The base of a welding robot has an opening in its side for a small circuit board with a back-up battery. Design the lid; the board hangs on its inside, so that it comes out with the lid when the battery is changed.

Everything is centred on one point. The opening is 78 mm wide and 82 mm high. Round it the cast face has four M4 tapped holes, 90 mm apart across and 94 mm up. The board is 72 × 76 mm and weighs little. It sits on four bought self-clinching M3 standoffs, 62 mm apart across and 66 mm up, which press into 4.2 mm holes and end flush outside.

Spatter and the odd knock from a boot come from outside. The lid is opened every few years. 1,000 robots a year.

A flat plate does the whole job, so the lid is laser-cut from 2 mm DC01 steel and painted. That thickness takes a knock, and gives the self-clinching standoffs enough metal to hold in.

It measures 104 × 108 mm, which laps the opening by 13 mm on every side. The M4 screws then sit 7 mm in from the edges, in 4.5 mm clearance holes that forgive small errors in the casting. The corners are rounded to 6 mm.

The standoffs' 4.2 mm holes are laser-cut to size in the same run. A self-clinching standoff needs no smooth bore: as it is pressed in, it pushes metal of the sheet into its own groove, and that holds it. The holes may come out up to 0.08 mm large but not small, which a laser keeps to in 2 mm sheet. With the standoffs flush outside, nothing stands out for a boot to catch. The board lies within the opening with 3 mm to spare all round, so lid and board come out straight together.

CAD program (CadQuery, mm):

```python
"""Battery lid.

X runs across, Y up and Z outward from the cast face. The origin is the whole base's, so the centre of opening, lid and board lies at X -239, Y 89.
"""

import cadquery as cq


def grid(across, along):
    return [(u, v) for u in across for v in along]


CLEAR = {3: 3.4, 4: 4.5, 5: 5.5, 6: 6.6, 8: 9, 10: 11, 16: 18}  # ISO 273 clearance holes
LID_SCREWS = grid((-284, -194), (42, 136))
BOARD_CENTRE = (-239, 89)
BOARD_HOLES = grid((-31, 31), (-33, 33))
SHEET = 2

lid = (
    cq.Workplane("XY", origin=(*BOARD_CENTRE, 0))
    .rect(104, 108)
    .extrude(SHEET)
    .edges("|Z")
    .fillet(6)
    .faces(">Z")
    .workplane(origin=(0, 0, 0))
    .pushPoints(LID_SCREWS)
    .hole(CLEAR[4])
    .faces(">Z")
    .workplane(origin=(*BOARD_CENTRE, 0))
    .pushPoints(BOARD_HOLES)
    .hole(4.2)
)

result = lid
```
